Under a drone's body hangs a plate that carries either a release hook or a strapped instrument. Positions are from the body's centre, x right and y forward, in mm.

- Eight pillars with M3 threads meet its top face, at (±14.5, ±31.5) and (±31.5, ±31.5). The one at (31.5, 31.5) only props it and gets no screw.
- The hook's bracket is held from above by six M2.5 screws, at x = -4.5 and 1.7, y = -5, 13 and 31. The load hangs at y = 0.
- The load is 3 kg, or 58 N in a hard climb.
- Webbing 25 wide must pass through the plate on both sides of the middle.
- A camera at y = 71.5 looks straight down past it, through a space at least 17 wide.
- Keep it light. 1,000 a year, for dry weather.

The pillars stand close round the load, so a thin plate is enough. I rout it from 2.5 mm phenolic laminate, 152 x 72 mm, with tapered ends.

Taken as a beam over the 63 mm between the pillar rows, 58 N gives 914 N mm. The strap slots leave 65 mm of width at the middle, so the stress is about 14 MPa against roughly 100.

The two strap slots are 32 x 3.5 mm, at x = ±26, and lie fore and aft beside the load. Four more of the same size stand aslant near the ends for other strap positions. The nose is forked from y = 61.5 forward by a notch 19 mm wide, so the plate ends 10 mm behind the camera's axis.

Seven holes of 3.2 mm and six of 2.7 mm take the screws. The remaining round, oblong, three-cornered and crosswise openings save mass away from the screw holes.

CAD program (CadQuery, mm):

```python
"""Load plate."""

import cadquery as cq

SIDES = (1, -1)
CORNERS = ((1, 1), (-1, 1), (-1, -1), (1, -1))  # front right, front left, rear left, rear right
LOAD_T = 2.5
M3_CLEAR = 3.2
M25_CLEAR = 2.7
ROUTED_R = 1.5
INNER = (14.5, 31.5)
OUTER = (31.5, 31.5)
LOAD_NOSE, LOAD_HIP, LOAD_TAIL = (20, 71), (36, 38), [(17, -77), (13, -81)]
STRAP_X, STRAP_SLOT, SLANT_SLOT, SLANT_AT, SLANT_ANGLE = 26, (32, 3.5), (32, 3.5), (20, 53), 115
OBLONG_AT, OBLONG, LOAD_ROUND_AT, LOAD_ROUND_D = (16, 21), (13, 7), (12, 41), 7
LOAD_TRIANGLE, LOAD_CROSS_Y, LOAD_CROSS = [(-7, 37), (7, 37), (0, 50)], 56, (16, 5)
SIGHT_Y, SIGHT_W = 61.5, 19  # the nose is forked from here on, so that the camera sees straight down
HOOK_SCREWS = [(x, y) for x in (-4.5, 1.7) for y in (-5, 13, 31)]


def four(x, y):
    return [(a * x, b * y) for a, b in CORNERS]


def aft(points):
    """The points mirrored from the front half to the rear one, in running order."""
    return [(x, -y) for x, y in reversed(points)]


def both_sides(points):
    return points + [(-x, y) for x, y in reversed(points)]


def rounded(points, radius=ROUTED_R):
    """A polygon with every corner rounded, as thick as the plate."""
    return cq.Workplane("XY").polyline(points).close().extrude(LOAD_T).edges("|Z").fillet(radius)


LOAD_SCREWS = four(*INNER) + four(*OUTER)[1:]  # seven screws; the eighth pillar, at (31.5, 31.5), only props the plate

sight = (
    cq.Workplane("XY")
    .box(SIGHT_W, SIGHT_W, LOAD_T, centered=(True, False, False))
    .edges("|Z")
    .fillet(3)
    .translate((0, SIGHT_Y, 0))
)
nose_y = LOAD_NOSE[1]
plate = (
    rounded(both_sides([LOAD_NOSE, LOAD_HIP] + aft([LOAD_HIP]) + LOAD_TAIL), 5)
    .cut(sight)
    .edges("|Z")
    .edges(cq.selectors.BoxSelector((-SIGHT_W / 2 - 1, nose_y - 0.1, -1), (SIGHT_W / 2 + 1, nose_y + 0.1, LOAD_T + 1)))
    .fillet(ROUTED_R)
)

cutouts = (
    cq.Workplane("XY")
    .pushPoints([(side * STRAP_X, 0) for side in SIDES])
    .slot2D(*STRAP_SLOT, angle=90)
    .extrude(LOAD_T)
)
plate = plate.cut(cutouts)
for a, b in CORNERS:
    slant = (
        cq.Workplane("XY")
        .center(a * SLANT_AT[0], b * SLANT_AT[1])
        .slot2D(*SLANT_SLOT, angle=a * b * SLANT_ANGLE)
        .extrude(LOAD_T)
    )
    oblong = (
        cq.Workplane("XY")
        .center(a * OBLONG_AT[0], b * OBLONG_AT[1])
        .slot2D(*OBLONG, angle=a * b * 45)
        .extrude(LOAD_T)
    )
    plate = plate.cut(slant).cut(oblong)

triangle = rounded(LOAD_TRIANGLE)
rounds = cq.Workplane("XY").pushPoints(four(*LOAD_ROUND_AT)).circle(LOAD_ROUND_D / 2).extrude(LOAD_T)
crosses = (
    cq.Workplane("XY")
    .pushPoints([(0, side * LOAD_CROSS_Y) for side in SIDES])
    .slot2D(*LOAD_CROSS)
    .extrude(LOAD_T)
)
load_screws = cq.Workplane("XY").pushPoints(LOAD_SCREWS).circle(M3_CLEAR / 2).extrude(LOAD_T)
hook_screws = cq.Workplane("XY").pushPoints(HOOK_SCREWS).circle(M25_CLEAR / 2).extrude(LOAD_T)

result = (
    plate.cut(rounds)
    .cut(triangle)
    .cut(triangle.rotate((0, 0, 0), (0, 0, 1), 180))
    .cut(crosses)
    .cut(load_screws)
    .cut(hook_screws)
)
```
